- The hub ties together the two plates of a sprung fork and holds the bearings of the track's leading wheel, whose axle turns inside it.
- Datum: outer face of one fork plate.
- Plates: each 6.35 mm thick, with a bored hole of 43.92 mm. Their outer faces lie at 0 and 74.7 mm, and the 62 mm between them must be kept.
- Bearings: two 6202 (15 × 35 × 11 mm), flush with the plates' outer faces. Both rings are pressed.
- Axle: 19 mm between the bearings.
- Belt: runs 55 mm from the axis.
- Load: 2.4 kN radially at the middle, as a shock.
- Wet and gritty; 200 a year.

The bearing seats lie partly inside the plates' holes, so the two press fits act on each other. A heavy press in the plates would close the seats and take up the bearings' clearance. The spigots are therefore 43.97 mm, only 0.05 mm over the plates' holes, and the seats are bored to 34.99 mm, just 0.01 mm under the bearings.

It is turned from 6061-T6 bar and black anodised. Between the spigots the body is 50.7 mm, and its two shoulders hold the plates 62 mm apart.

Each seat is 11 mm deep, so the bearing ends flush. The 30 mm bore between the seats leaves a 2.5 mm shoulder behind each outer ring and clears the axle by 5.5 mm all round. Over each bearing 4.5 mm of wall remains inside the plate. Each bearing takes 1.2 kN.

CAD program (build123d, mm):

```python
"""Front hub."""

from collections import namedtuple
from build123d import *

EDGE = 0.5  # lead-in on turned corners
PRESS = 0.08
LIGHT_PRESS = 0.05  # interference round a hub with a bearing in it
SEAT = 0.02  # interference of a bearing's outer ring in aluminium
Bearing = namedtuple("Bearing", "name bore outside width race")
WHEEL_BEARING = Bearing("6202", 15, 35, 11, 21.4)  # 2RS, clearance C3: both its rings are pressed
DISC_BOSS_D = 44
WHEEL_TUBE_D = 50.7
PLATE_T = 6.35
PLATE_GAP = 62
WHEEL_BORE = 30
ON_FLOOR = (Align.CENTER, Align.CENTER, Align.MIN)


def on(at, way, across=None):
    """A place whose z points that way."""
    return Location(Plane(at, x_dir=across, z_dir=way))


def drill(bores):
    """Cuts the holes in the part being built."""
    for d, depth, blind, tap, thread, sink in dict.fromkeys(b[2:8] for b in bores):
        with BuildPart(mode=Mode.PRIVATE) as tool:
            Cylinder(d / 2, depth, align=ON_FLOOR)
            if tap:
                Cylinder(tap / 2, thread, align=ON_FLOOR)
            if sink:
                Cone(sink / 2, d / 2, (sink - d) / 2, align=ON_FLOOR)
            if blind:
                with Locations((0, 0, depth)):
                    Cone(d / 2, 0, 0.3 * d, align=ON_FLOOR)
        with Locations(*[on(b.at, b.along) for b in bores if b[2:8] == (d, depth, blind, tap, thread, sink)]):
            add(tool.part, mode=Mode.SUBTRACT)


Turned = namedtuple("Turned", "steps bores holes", defaults=((), ()))


def grooves(steps):
    """Which of the steps take a clip."""
    return [k for k in range(1, len(steps) - 1) if steps[k][1] - steps[k - 1][1] < 1.7 and steps[k][0] < min(steps[k - 1][0], steps[k + 1][0])]


def contour(steps, inside=False):
    """Radius and z along the steps, with a lead-in on every corner that stands out, but none at a clip's groove."""
    way, points, low = -1 if inside else 1, [], 0
    for k, (d, high) in enumerate(steps):
        r, edge = d / 2, min(EDGE, (high - low) / 3)
        rise = [edge + 1 if not 0 <= n < len(steps) else way * (r - steps[n][0] / 2) * (n not in grooves(steps)) for n in (k - 1, k + 1)]
        points += [(r - way * edge, low), (r, low + edge)] if d and rise[0] > edge else [(r, low)]
        points += [(r, high - edge), (r - way * edge, high)] if d and rise[1] > edge else [(r, high)]
        low = high
    return points


PLATES_W = PLATE_GAP + 2 * PLATE_T


def wheel_seats(width, tight=SEAT):
    seat, w = WHEEL_BEARING.outside - tight, WHEEL_BEARING.width
    return [(seat, w), (WHEEL_BORE, width - w), (seat, width)]


def plate_hub(d, spigot, bores):
    """Pressed into the fork's two plates."""
    return Turned([(spigot, PLATE_T), (d, PLATES_W - PLATE_T), (spigot, PLATES_W)], bores)


FRONT_HUB = plate_hub(WHEEL_TUBE_D, DISC_BOSS_D - PRESS + LIGHT_PRESS, wheel_seats(PLATES_W, SEAT / 2))  # the plates close its seats further
shape = FRONT_HUB

with BuildPart() as piece:
    with BuildSketch(Plane.XZ):
        Polygon(*contour(shape.steps), *contour(shape.bores or [(0, shape.steps[-1][1])], inside=True)[::-1], align=None)
    revolve(axis=Axis.Z)
    drill(shape.holes)

result = piece.part
```
